Two windows in the side of a hollow robot arm let a fitter guide cables through it. Each needs a cover.

Measured from the window's middle: the opening is 56 x 34 mm with 8 mm corners, in a flat painted face. Four M4 threads go through the 8 mm cast wall at ±35 along the arm and ±24 across. The inside holds only insulated cables and air tubes, no live contacts, so the cover has to keep out splashes and fingers but need not be tight.

The arm swings fast, and screws must not work loose or catch a cable. Both windows are the same; with 150 robots a year that makes 300 covers.

This only keeps out splashes and fingers, so a flat plate without a gasket is enough. I cut it by laser from 2 mm S235, which stays flat when four screws pull it on to the paint.

The threads at ±35 and ±24 settle the outline. With 6 mm from each hole's centre to the edge it comes to 82 x 60 mm, and it overlaps the window by 13 mm on every side. The corners have a 4 mm radius and the edges are tumbled, so nothing catches a cable.

The holes are 4.5 mm, which gives the cast threads some tolerance. M4 x 10 button screws with thread lock pass the 2 mm plate and fill the 8 mm wall without standing out among the cables. The plate is the same either way up, and is powder coated black.

The model, in build123d:

```python
"""Access plate."""

from build123d import *

def corners(dx, dy, centre=(0, 0)):
    return [(centre[0] + i * dx, centre[1] + j * dy) for i, j in ((1, 1), (-1, 1), (-1, -1), (1, -1))]


ORIGIN = (0, 0)
CLEAR = {3: 3.4, 4: 4.5, 5: 5.5, 6: 6.6, 8: 9, 10: 11, 12: 13.5}
COVER_T = 2
ACCESS_PLATE = (82, 60)
ACCESS_SCREWS = (35, 24)


def prism(sketch, z0, z1, plane=Plane.XY, mode=Mode.ADD):
    extrude([plane.offset(z0) * face for face in sketch.faces()], amount=abs(z1 - z0), dir=plane.z_dir * (1 if z1 > z0 else -1), mode=mode)


def rounds(points, d, z0, z1, plane=Plane.XY, mode=Mode.ADD):
    with Locations(*[plane.location * Pos(x, y, (z0 + z1) / 2) for x, y in points]):
        Cylinder(d / 2, abs(z1 - z0), mode=mode)


def holes(points, d, z0, z1, plane=Plane.XY):
    rounds(points, d, z0, z1, plane, Mode.SUBTRACT)


def pad(width, height, radius, at=ORIGIN, angle=0):
    with BuildSketch() as sketch:
        with Locations(at):
            SlotOverall(width, height, rotation=angle) if radius >= height / 2 else RectangleRounded(width, height, radius, rotation=angle)
    return sketch.sketch


def flat(sketch, thickness, *drillings):
    """A plate with holes, each drilling a list of places and a diameter."""
    with BuildPart() as plate:
        prism(sketch, 0, thickness)
        for places, d in drillings:
            holes(places, d, 0, thickness)
    return plate.part


result = flat(pad(*ACCESS_PLATE, 4), COVER_T, (corners(*ACCESS_SCREWS), CLEAR[4]))
```
